A toy workbench needs a rail across its back that ties the two rear legs together, holds up the worktop's rear edge and carries the backboard. Positions are from the bench's middle and from the worktop's underside. The legs are 30 mm square, centred 198 mm to each side, with holes for M5 bolts 16 and 44 mm down. Their rear faces are 12 mm inside the worktop's edge, and the backboard lies flat in line with that edge, from above the worktop to 47 mm down. It is held by M5 bolts 55 and 165 mm to each side, 18 mm down. The worktop is 450 mm wide, and the rail should also hide the ends of the side aprons, whose outer faces are flush with it. A child may lean on the rear edge with 200 N. Indoor use; 20,000 a year.

The 12 mm between legs and backboard sets the thickness, and the worktop sets the length of 450 mm. Plywood of that thickness holds bolts near its edges without splitting. The free choice is the height: 60 mm puts the lower leg bolts 16 mm above the lower edge.

It is also strong enough. With 200 N in the middle of the 396 mm between the bolts, the moment is 19.8 N m, and the stress is 2.8 MPa.

The backboard lies over the upper leg bolts and most of the lower ones, so their heads must not stand out. Their 5.5 mm holes are countersunk to 12.2 mm, which puts an 11.2 mm head 0.5 mm under the face. The backboard's bolts have their heads elsewhere and get plain 5.5 mm holes.

All holes, the countersinks and the 1.5 mm rounding of the outer edges are on one side, so the router finishes the board in one set-up. The inner face stays flat against the legs. It is then painted.

CAD program (CadQuery, mm):

```python
"""Rear apron, lying on its inner face: y points up and z to the backboard.

y = 0 is at mid-height, 30 mm below the worktop's underside. LEG_H, APRON_Z and the 432 in BACK_BOLTS are heights from the floor.
"""

import cadquery as cq

EDGE = 1.5
CORNER = 2
BOLT_HOLE, BOLT_HEAD, BOLT_SUNK = 5.5, 11.2, 0.5  # ISO 10642 M5, with its head just under the face
BOLT_SINK = BOLT_HEAD + 2 * BOLT_SUNK
WIDTH = 450
LEG = 30
LEG_H = 450
APRON_H, APRON_T = 60, 12
APRON_Z = LEG_H - APRON_H / 2
LEG_X = WIDTH / 2 - APRON_T - LEG / 2
LEG_BOLT_DZ = 14
LEG_BOLTS = [(s * LEG_X, k * LEG_BOLT_DZ) for s in (-1, 1) for k in (-1, 1)]
BACK_BOLTS = [(x, 432) for x in (-165, -55, 55, 165)]


def make_apron(length):
    return (
        cq.Workplane("XY")
        .box(length, APRON_H, APRON_T, centered=(True, True, False))
        .edges("|Z")
        .fillet(CORNER)
        .faces(">Z")
        .edges()
        .fillet(EDGE)
    )


apron = (
    make_apron(WIDTH)
    .faces(">Z")
    .workplane(origin=(0, 0, APRON_T))
    .pushPoints(LEG_BOLTS)
    .cskHole(BOLT_HOLE, BOLT_SINK, 90)
    .faces(">Z")
    .workplane(origin=(0, 0, APRON_T))
    .pushPoints([(x, z - APRON_Z) for x, z in BACK_BOLTS])
    .hole(BOLT_HOLE)
)

result = apron
```
